- Keeps an M10 bolt from crushing the square steel tube that it crosses.
- The tube is 40 mm across with a 2 mm wall. Bolt heads, plates and other tubes bear on both of its faces, so the sleeve must end flush with them.
- The bolt needs its usual 11 mm clearance.
- Clamping force: up to 20 kN.
- Some of these bolts are 30 mm apart, centre to centre.
- The sleeve stays in the tube when the bolt is taken out.
- Outdoors, light rain; painted with the frame.
- 360 a year.

The sleeve is a short column between the tube's two faces. With an 11 mm bore and a 2.5 mm wall it is 16 mm outside and has 106 mm² of steel. At 20 kN that gives 189 MPa, below the 235 MPa yield of S235 even if the tube's walls carry nothing.

A thicker wall would cut larger holes in the frame tube. At 16 mm, two neighbours 30 mm apart still leave about 14 mm of wall between them.

It is sawn 40 mm long from round tube and tumbled to clear the burrs. Welding it in at both faces keeps it in place without the bolt and closes the gap round it against water. The ends are then dressed flush, and it is powder coated with the frame.

The model, in CadQuery:

```python
"""Frame sleeve M10."""

import cadquery as cq

CLEAR = {3: 3.4, 4: 4.5, 5: 5.5, 6: 6.6, 8: 9, 10: 11, 12: 13}
SLEEVE_WALL = 2.5  # of the sleeves that keep bolts from crushing tubes
FRAME = 40  # side of the steel frame tube

bore = CLEAR[10]

result = (
    cq.Workplane("XY")
    .circle(bore / 2 + SLEEVE_WALL)
    .circle(bore / 2)
    .extrude(-FRAME)
)
```
